Where a 40 mm charging cable enters its gun, this part keeps water from running in along the jacket, while the cable is bent and pulled outdoors from -25 to 50 °C. Once the gun's end cap is screwed home, the space for it is 8 mm long between two flat shoulders, with the cable inside and a split plastic skirt outside; the skirt's bore is 44.1 to 44.4 mm at rest and can spread by 1.2 mm. The skirt's slit, 3 mm wide, runs on through the shoulder that it grows from; the other shoulder, on the gun's side, is whole out to 44 mm across. Each gun takes one, or 2,000 a year.

A plain ring does this job, and a plain ring can be cut from extruded tube without a mould. Silicone stays soft at -25 °C, when the cable is stiffest.

The bore is 39.2 mm, 0.8 mm less than the cable, so the ring grips the jacket even before the cap is tightened, yet stretches by only 2% as it is pushed on.

It is cut 8.5 mm long for a space of 8 mm. The shoulders squeeze it by 0.5 mm. It seals on the whole shoulder, on the gun's side; the slit one lets water by and only presses.

Rubber keeps its volume, so the outside must have somewhere to go. From 44 mm when free, the ring grows to about 45.0 mm once stretched and squeezed. That opens the split skirt by less than the 1.2 mm it can give, and the skirt presses back all round except at its slit.

The part in FreeCAD (millimetres):

```python
"""Cable seal."""

import FreeCAD as App
import Part
from FreeCAD import Vector

CABLE_D = 40
SEAL_FREE = 8.5
SEAL_D = 44
SEAL_BITE = 0.8

X_AXIS = Vector(1, 0, 0)

seal = Part.makeCylinder(SEAL_D / 2, SEAL_FREE, Vector(0, 0, 0), X_AXIS)
bore = Part.makeCylinder((CABLE_D - SEAL_BITE) / 2, SEAL_FREE + 2, Vector(-1, 0, 0), X_AXIS)

result = seal.cut(bore)
Part.show(result)
```
